- Drives a robot's elbow from a gear motor inside the arm.
- Datum: the motor shaft's shoulder; distances run toward the shaft's end.
- Shaft: 30 mm in diameter, 48 mm long, with seats for two 8 × 7 keys, 45 mm long, opposite each other.
- Chain: duplex 12B to ISO 606 (pitch 19.05, roller 12.07, rows 19.46 apart, plates 16.1 high), centred at 22 mm. It turns an 11-tooth sprocket at the same speed.
- A side plate stands at 50 mm.
- Peak torque 570 N m, in both directions, slow and greased.
- The sprocket must not creep along the shaft.
- 12 a year.

Equal speed fixes 11 teeth, so the sprocket is only 75 mm across the tips while it carries 570 N m. The keys decide the material. The shaft's surface sees 570 N m / 15 mm = 38 kN. Counting two keys as one and a half, each 37 × 3 mm flank bears roughly 230 MPa; a single key would bear about 340. I use 42CrMo4 bought quenched and tempered, and cut it in that state, so no later hardening distorts it.

The blank is turned, the tooth gaps are milled and the keyways broached. Both rows of teeth are cut from one piece, so they share the load in step.

The hub is 47 mm in diameter. That keeps it just under the chain's side plates and leaves 5 mm of steel over the keyways. It is 47 mm long, to cover the whole key and stay 3 mm off the side plate. An M6 set screw beyond the teeth stops it creeping.

The model, in build123d:

```python
"""Drive sprocket."""

import math
from collections import namedtuple
from build123d import *

FRONT = (1, 0, 0)
LEFT = (0, 1, 0)
UP = (0, 0, 1)
CUT = Mode.SUBTRACT


def spot(way, point):
    """A place on a face that looks along way."""
    return Plane(point, x_dir=LEFT if way[0] else FRONT, z_dir=way).location


def lifted(places, by):
    return [p * Pos(0, 0, by) for p in places]


def polar(radius, angle):
    return radius * math.cos(math.radians(angle)), radius * math.sin(math.radians(angle))


KEYS = {20: (6, 6, 3.5, 2.8), 25: (8, 7, 4, 3.3), 30: (8, 7, 4, 3.3)}  # DIN 6885 by shaft: width, height, depth in shaft, depth in hub
LEAD_IN = 0.5
Chain = namedtuple("Chain", "pitch roller inner plate width rows tooth")
CHAIN_12B2 = Chain(19.05, 12.07, 11.68, 16.1, 42, (-9.73, 9.73), 10.8)


def pitch_radius(chain, teeth):
    return chain.pitch / 2 / math.sin(math.pi / teeth)


def tooth_faces(chain, middle):
    return [middle + row + s * chain.tooth / 2 for row in chain.rows for s in (-1, 1)]


COUNTER_TEETH = 11
CHAIN_Y = 22
TWIN = (0, 180)
BEAM_HALF = 50
SPROCKET_SCREW_Z = 42
SHAFT_D = 30


def outline(plane, points):
    """A closed sketch through (u, v) points; a third number rounds that corner."""
    with BuildSketch(plane) as sketch:
        corners = [p[:2] for p in points]
        clockwise = sum(a[0] * b[1] - a[1] * b[0] for a, b in zip(corners, corners[1:] + corners[:1])) < 0
        Polygon(*(corners[::-1] if clockwise else corners), align=None)
        for u, v, radius in (p for p in points if len(p) > 2):
            fillet(sketch.vertices().sort_by_distance((u, v, 0))[0], radius)
    return sketch.sketch


def block(x0, x1, y0, y1, z0, z1, mode=Mode.ADD):
    with Locations(((x0 + x1) / 2, (y0 + y1) / 2, (z0 + z1) / 2)):
        Box(abs(x1 - x0), abs(y1 - y0), abs(z1 - z0), mode=mode)


def drill(places, diameter, depth):
    """Holes into the faces at these places; at a screw's own diameter they are threads."""
    with Locations(*lifted(places, -depth / 2)):
        Cylinder(diameter / 2, depth, mode=CUT)


def turned(points, lead=LEAD_IN):
    """Revolves an anticlockwise half section of (diameter, z) about z, with a lead-in on each square outer edge."""
    section = []
    for k, (d, z) in enumerate(points):
        here, (d0, z0), (d1, z1) = complex(d / 2, z), points[k - 1], points[(k + 1) % len(points)]
        before, after = here - complex(d0 / 2, z0), complex(d1 / 2, z1) - here
        a, b = before / abs(before), after / abs(after)
        square = lead and d and (b / a).imag > 0.99 and min(abs(before), abs(after)) > 2.5 * lead
        section += [here - a * lead, here + b * lead] if square else [here]
    revolve(outline(Plane.XZ, [(p.real, p.imag) for p in section]), Axis.Z)


def stepped(start, *steps, bore=0, lead=LEAD_IN):
    """A shaft or sleeve from z = start, each step given as (diameter, z of its end)."""
    points, z = [(bore, start)], start
    for diameter, end in steps:
        points += [(diameter, z), (diameter, end)]
        z = end
    turned([*points, (bore, z)], lead)


def keyway(shaft, z0, z1, angles=(0,)):
    width, _, _, depth = KEYS[shaft]
    with Locations(*[Rot(0, 0, angle) for angle in angles]):
        block(0, shaft / 2 + depth, -width / 2, width / 2, z0, z1, CUT)


def sprocket(chain, teeth, bore, length, middle, play=0, keys=TWIN, journal=()):
    """A keyed sprocket from z = 0, its chain centred at z = middle; a tooth gap points along +x, and a journal may follow the hub."""
    pitch = pitch_radius(chain, teeth)
    hub, tip, seat = math.floor(2 * pitch * math.cos(math.pi / teeth) - chain.plate - 1), round(2 * pitch + 0.6 * chain.roller), round(chain.roller / 2 + 0.1, 1)
    stepped(0, *zip([hub, tip] * len(chain.rows), tooth_faces(chain, middle)), (hub, length), *journal, bore=bore + play)
    (u, v), (du, dv) = polar(seat, 125), polar(chain.roller, 35)
    with BuildSketch() as gap:
        with Locations((pitch, 0)):
            Circle(seat)
            Polygon((u, -v), (u + du, -v - dv), (u + du, v + dv), (u, v), align=None)
    with BuildSketch() as gaps:
        with PolarLocations(0, teeth):
            add(gap.sketch)
    extrude(gaps.sketch, length, dir=UP, mode=CUT)
    keyway(bore, 0, 2 * length, keys)
    return hub


with BuildPart() as wheel:
    hub = sprocket(CHAIN_12B2, COUNTER_TEETH, SHAFT_D, BEAM_HALF - 3, CHAIN_Y)
    drill([spot(LEFT, (0, hub / 2, SPROCKET_SCREW_Z))], 6, 12)

result = wheel.part
```
